This is the blowing tube of a handheld blower, and it also fits the suction side. Measure z outward from the shoulder of the outlet.

It slides over a spigot of 39.8 mm diameter, 20 mm long, which tapers to 39.2 mm at its end, and must seal there and resist untwisting. A hard coupling ring surrounds its rear end from z = 0.5 to 16 mm: outside 50 mm, bore 45.1 mm, opening to 46.4 mm below z = 4.05 mm. Two 4 mm pins cross from ring to spigot at z = 8.5 mm, on opposite sides. Behind each is a key 3.6 mm wide, back to z = 0.5 mm. The tube goes into the ring by hand and must stay there.

The tip should lie 220 to 280 mm out, be at most 35 mm wide and leave at least 350 mm² for air. It touches painted surfaces. Air pressure is 4 kPa, dust and chips pass through, and 100,000 are needed yearly.

Touching paint and snapping into a ring by hand both call for a soft material, so I use TPE of 80 Shore A. It is injection moulded over a long core, with the outside split along the axis for the beads.

The pressure pushes it off with only 4,000 × 0.00124 = 5 N. A 46.2 mm bead at the rear, behind the ring's 45.1 mm bore, holds that. Two slots, 3.6 mm wide, run in from the rear end and take the pins and keys, so the ring turns the tube with it.

Inside, a small bead stands 0.25 mm into the spigot's surface. It seals and gives friction against untwisting. The tube ends at z = 246 mm and tapers from 49 mm to 26.5 mm outside, with a 28.1 mm bead that stiffens the tip. The tip's bore is 22.5 mm, or 398 mm². Past the small bead the bore narrows all the way, and the soft bead stretches 0.3 mm as the core pulls out.

CAD program (OpenSCAD, mm):

```openscad
// Nozzle.

$fn = 96;

SPIGOT_D = 39.8;  // inlet and outlet take the same nozzle
SPIGOT_L = 20;
PIN_D = 4;
PIN_AT = 8.5;
RING_FROM = 0.5;
RING_TO = 16;
// the nozzle is of 80 Shore A, so that its bead goes on by hand
NECK_D = 45;
BEAD_D = 46.2;
BEAD_TO = 4;
SEAL = 0.3;
KEY_W = 3.6;
NOZZLE_D = 49;
NOZZLE_L = 246;
TIP_D = 26.5;
TIP_BEAD = 2.5;

function unit(v) = v / norm(v);

// The arc of radius r that rounds corner p between its neighbours a and b.
function fillet(a, p, b, r) =
    let (
        u = unit(a - p),
        v = unit(b - p),
        half = acos(u * v) / 2,
        centre = p + unit(u + v) * r / sin(half),
        start = p + u * r / tan(half) - centre,
        from = atan2(start[1], start[0]),
        sweep = sign(cross(p - a, b - p)) * (180 - 2 * half),
        steps = ceil($fn * abs(sweep) / 360)
    )
    [for (i = [0:steps]) let (t = from + sweep * i / steps) centre + r * [cos(t), sin(t)]];

// A profile of [radius, z] revolved about z; rounds lists [corner, radius].
module turned(profile, rounds = []) {
    n = len(profile);
    rotate_extrude()
        polygon([
            for (i = [0:n - 1])
                let (r = [for (k = rounds) if (k[0] == i) k[1]])
                each (len(r) == 0
                    ? [profile[i]]
                    : fillet(profile[(i + n - 1) % n], profile[i], profile[(i + 1) % n], r[0]))
        ]);
}

function nozzle_bore() =
    let (
        r = SPIGOT_D / 2,
        bead = [[r + 0.1, 1.8], [r - SEAL, 3.2], [r - SEAL, 3.6], [r, 5]]  // grips the spigot, closes the gap and holds the twist
    )
    concat(
        [[r + 0.3, RING_FROM]],
        bead,
        [[r - 0.25, SPIGOT_L], [r - 0.6, 62], [TIP_D / 2 - 2, NOZZLE_L]]
    );

neck = NECK_D / 2;
tip = TIP_D / 2;
shoulder = RING_TO + 0.2;
skin = [
    [tip + 0.8, NOZZLE_L - 0.1],
    [tip + 0.8, NOZZLE_L - TIP_BEAD],
    [tip, NOZZLE_L - TIP_BEAD - 0.3],
    [NOZZLE_D / 2, shoulder + 0.1],
    [neck, shoulder],
    [neck, BEAD_TO],
    [BEAD_D / 2, BEAD_TO - 0.1],
    [BEAD_D / 2, BEAD_TO - 1.2],
    [neck - 0.3, RING_FROM + 0.1]
];

module nozzle() {
    turned(concat(skin, nozzle_bore()), [[0, 1], [1, 0.6], [3, 0.6]]);
}

// the ring's pins and keys fill these
module slots() {
    rotate([90, 0, 0])
        linear_extrude(2 * NECK_D, center = true)
            hull()
                for (side = [-1, 1])
                    translate([0, side * (PIN_AT + PIN_D / 2 - KEY_W / 2)])
                        circle(d = KEY_W);
}

difference() {
    nozzle();
    slots();
}
```
